We need the upper, deeper half of a ring-shaped case that shields a brittle core from the wire wound over it. It closes by hand onto the lower half, for life, and must keep out damp.

Measure depths down from the core's upper face and radii from its axis.
- Core: radii 50 and 60 mm. Leave 0.75 mm at its sides and 1 mm above.
- Lower half, outer wall: lip top at depth 14.75, outer face at radius 61.6 there, leaning 1 degree, its edge chamfered 0.25 mm; shoulder at 17.25, outside radius 62.75. This lip sets the case height.
- Lower half, bore wall: lip top at 9.75, bore-side face at radius 48.39, same lean and chamfer; shoulder at 11.75, bore radius 47.25.
- A label 15 mm high needs unbroken outer wall.

The wire, 1.5 mm2 and enamelled, loads each wall with 2000 N. -40 to 130 C, UL 94 V-0, at most 5 mm above the core. Volume: 20,000 a year.

Two walls of different depth have to drop over two lips, with only the outer one seating.

Injection moulded PBT-GF30 V0 meets the heat and flame limits. The shape pulls straight from the tool, drafted 1 degree outside and 0.5 inside. A gate all round the bore fills it evenly without a weld line, and is cut flush for the wire.

- **Outer wall:** its shoulder rests on the lower half's lip. Its own lip is 2 mm long and stops 0.5 mm short, leaving room for glue.
- **Bore wall:** the shoulder stays 0.5 mm off the opposite lip, and the 2.3 mm lip ends 0.2 mm short, bedded in epoxy.
- **Lips:** 0.85 mm thick at the root and flush with the outside, 0.3 mm from the faces they are glued to.
- **Label band:** 17.5 mm of wall without a step, between the lip's end and the edge radius.
- **Edges:** 2 mm radius, so the enamel is not cut.

The floor is 1.75 mm and the walls 1.7 to 1.9 mm.

The part in FreeCAD (millimetres):

```python
"""Trough. Deep half of the case. Its lips are flush with the outside.

Drawn upside down: the outside of the floor is on z = 0 and the core's upper face at z = 2.75.
"""

import FreeCAD as App
import Part
from FreeCAD import Vector
from math import copysign, isclose, radians, tan

CORE_ID = 100
CORE_OD = 120
CASE_ID, CASE_OD, CASE_H = 94.5, 125.5, 25.5
EDGE_R = 2  # spares the enamel of the winding
BORE_SEAM_Z, OUTER_SEAM_Z = 11, 5.5  # the lower half's shoulders, up from its underside
SEAM_GAP = 0.5  # the short lip of each lap stops this far from the shoulder and leaves room for glue
BORE_RELIEF = 0.2  # only the outer lap seats: air and surplus glue leave by the bore's seam
FLOOR, INSIDE_R, DRAFT, INSIDE_DRAFT = 1.75, 0.8, 1, 0.5
CORE_GAP = 0.75  # least room between core and walls, at both floors
LAP = 2
LIP_T = 0.85
LEAD_IN = 0.25
LIP_ROOT_R = 0.5
SLOPE, INSIDE_SLOPE = tan(radians(DRAFT)), tan(radians(INSIDE_DRAFT))
BORE_R, OUTER_R = CASE_ID / 2, CASE_OD / 2
LONG_LIP = LAP + SEAM_GAP
TROUGH_BORE_H = CASE_H - BORE_SEAM_Z - LONG_LIP
TROUGH_OUTER_H = CASE_H - OUTER_SEAM_Z - LONG_LIP


def room(z):
    """Inner and outer radius of the core's room, at height z in either half."""
    gap = CORE_GAP + (z - FLOOR) * INSIDE_SLOPE
    return CORE_ID / 2 - gap, CORE_OD / 2 + gap


def revolve(section):
    """Solid ring about the Z axis from the (radius, height) corners of its section."""
    points = [Vector(r, 0, z) for r, z in section]
    face = Part.Face(Part.makePolygon(points + points[:1]))
    return face.revolve(Vector(0, 0, 0), Vector(0, 0, 1), 360)


def channel(bore_h, outer_h):
    """Drafted ring channel with its floor on z = 0 and its walls up to their shoulders."""
    bottom_bore_r = BORE_R + bore_h * SLOPE
    bottom_outer_r = OUTER_R - outer_h * SLOPE
    floor_bore_r, floor_outer_r = room(FLOOR)
    ring = revolve([
        (bottom_bore_r, 0),
        (bottom_outer_r, 0),
        (OUTER_R, outer_h),
        (room(outer_h)[1], outer_h),
        (floor_outer_r, FLOOR),
        (floor_bore_r, FLOOR),
        (room(bore_h)[0], bore_h),
        (BORE_R, bore_h),
    ])
    ring = ring.makeFillet(INSIDE_R, circle(ring, floor_bore_r, FLOOR) + circle(ring, floor_outer_r, FLOOR))
    return ring.makeFillet(EDGE_R, circle(ring, bottom_bore_r, 0) + circle(ring, bottom_outer_r, 0))


def circle(half, r, z):
    """The round edge of a case half at that radius and height."""
    return [edge for edge in half.Edges
            if isinstance(edge.Curve, Part.Circle)
            and isclose(edge.Curve.Radius, r, abs_tol=1e-6)
            and isclose(edge.Curve.Center.z, z, abs_tol=1e-6)]


def add_lip(half, shoulder_z, lap_r, back_r, height):
    """Lip drafted on both faces. The glued face, at lap_r, has a round root and a lead-in."""
    lean = copysign(height * SLOPE, back_r - lap_r)
    top_z = shoulder_z + height
    lip = revolve([
        (lap_r, shoulder_z),
        (back_r, shoulder_z),
        (back_r - lean, top_z),
        (lap_r + lean, top_z),
    ])
    half = half.fuse(lip).removeSplitter()
    half = half.makeFillet(LIP_ROOT_R, circle(half, lap_r, shoulder_z))
    return half.makeChamfer(LEAD_IN, circle(half, lap_r + lean, top_z))


trough = channel(TROUGH_BORE_H, TROUGH_OUTER_H)
trough = add_lip(trough, TROUGH_BORE_H, BORE_R + LIP_T, BORE_R, LONG_LIP - BORE_RELIEF)
trough = add_lip(trough, TROUGH_OUTER_H, OUTER_R - LIP_T, OUTER_R, LAP)

result = trough
Part.show(result)
```
